When a finger pushes a pin down by 0.8 mm, this small rocker must lift a spring plunger beside it by the same amount, to free a compass needle. Pin and plunger stand 3.8 mm apart; each has a 0.9 mm pilot that reaches down past the rocker and, above it, a cone with sides 30 degrees from the axis that bears on it, with up to 6.3 N. Midway between them a fixed 60 degree point supports the rocker from below. The chamber is a round hole 8 mm across, its roof 1.53 mm above that point and a moving arm 1.15 mm below it; the point can be raised by up to 0.38 mm. It runs dry, must not be magnetic, and 1,500 are wanted yearly.

Equal travel means equal arms, so the plate is symmetrical, with 1.9 mm from the middle to each pilot. Moving 0.8 mm at that radius tilts it about 12 degrees either way.

It is laser cut from 0.8 mm C260 brass: 6.4 mm long, 2.8 wide, with round ends that stay inside the 8 mm chamber. Each end is forked by a slot 1.1 mm wide, open outwards. The pilots pass through with 0.1 mm a side and can shift along the slots as the plate tilts, and the cones rest on both prongs.

A drilled dimple, 1.4 mm across, takes the point. The pilots keep it in line, so no axle is needed. Bending is worst there: 6.3 N x 1.9 mm is 12 N mm. Counting only the 1.4 mm of brass beside the dimple, that gives about 80 MPa, which hard brass strip carries easily.

CAD program (FreeCAD, mm):

```python
"""Swash plate, drawn level, with the dimple in its underside at z = 0. Its forks straddle the pilots of plunger and pin, which keep the dimple in line with the fixed point."""

from math import radians, tan
import FreeCAD as App
import Part
from FreeCAD import Vector

ROCK = 1.9
SWASH = (6.4, 2.8, 0.8)
FORK_W = 1.1
DIMPLE_D = 1.4
DRILL_POINT = tan(radians(31))
DIMPLE = DIMPLE_D / 2 * DRILL_POINT

fork_l = SWASH[1] + FORK_W
fork_x = ROCK - FORK_W / 2 - 0.25 + fork_l / 2


def slot(length, width, height, x=0):
    r = width / 2
    a = length / 2 - r
    p1 = Vector(x - a, -r, 0)
    p2 = Vector(x + a, -r, 0)
    p3 = Vector(x + a, r, 0)
    p4 = Vector(x - a, r, 0)
    outline = Part.Wire([
        Part.LineSegment(p1, p2).toShape(),
        Part.Arc(p2, Vector(x + a + r, 0, 0), p3).toShape(),
        Part.LineSegment(p3, p4).toShape(),
        Part.Arc(p4, Vector(x - a - r, 0, 0), p1).toShape(),
    ])
    return Part.Face(outline).extrude(Vector(0, 0, height))


forks = [slot(fork_l, FORK_W, SWASH[2], x) for x in (fork_x, -fork_x)]
dimple = Part.makeCone(DIMPLE_D / 2, 0, DIMPLE)

result = slot(*SWASH).cut(forks).cut(dimple)
Part.show(result)
```
